Design the sliding foot under the belt-tension idler of a camera slider. Heights are from the floor of the block that it sits in.

The block has a slot 12.2 mm wide and 6.5 mm deep with round ends, along which the foot moves 5 mm. The slot's bottom is 3 mm thick, with a 4.5 mm slot through it. An M4 screw comes up through that to clamp the foot. An M3 set screw pushes the foot along, 3 mm below the floor.

On top stands the idler's ball bearing: 4 mm bore, inner ring 6.9 mm across, lower face 2.5 mm above the floor. A second M4 screw holds it from above. The idler itself turns 0.5 mm above the floor. The belt pulls it sideways with up to 100 N, 5 mm above the floor.

It is set at assembly and seldom again. Dry use. One a slider, 1,500 a year.

Two screws, one slide and one bearing seat share an axis, so this is a plain turned part. It is 9 mm high overall, with an M4 thread right through that takes the bearing's screw from above and the clamp screw from below. Each gets only about 4 mm of thread, so I choose stainless steel 303 over aluminium.

The body is 12 mm across, with 0.1 mm of play a side in the slot, and 6.5 mm high, which brings its top level with the floor. Its flat underside is what the clamp screw pulls against the slot's bottom.

Above it a 6.5 mm boss rises 2.5 mm to the bearing. It is a little smaller than the 6.9 mm inner ring, so it cannot rub on the shield, and it holds the idler clear of the floor.

A round body has nothing to stop it turning in the slot, so the bearing's screw is tightened before the foot goes in. The clamp screw can turn the foot too, until the underside grips the slot's bottom. A key in the bearing's screw holds it meanwhile, and the drag only tightens that screw.

CAD program (OpenSCAD, mm):

```openscad
// Tension nut. z = 0 lies 18.5 mm below the floor of the block.

$fn = 96;

FLOOR_Z = 18.5;
WHEEL_SPACER = 2.5;
NUT_D = 12;
NUT_Z = 12;
NUT_BOSS = 6.5;
BORE_D = 4;

top = FLOOR_Z + WHEEL_SPACER;
eps = 0.01;

translate([0, 0, NUT_Z])
    difference() {
        union() {
            cylinder(d = NUT_D, h = FLOOR_Z - NUT_Z);
            cylinder(d = NUT_BOSS, h = top - NUT_Z);
        }
        translate([0, 0, -eps])
            cylinder(d = BORE_D, h = top - NUT_Z + 2 * eps);
    }
```
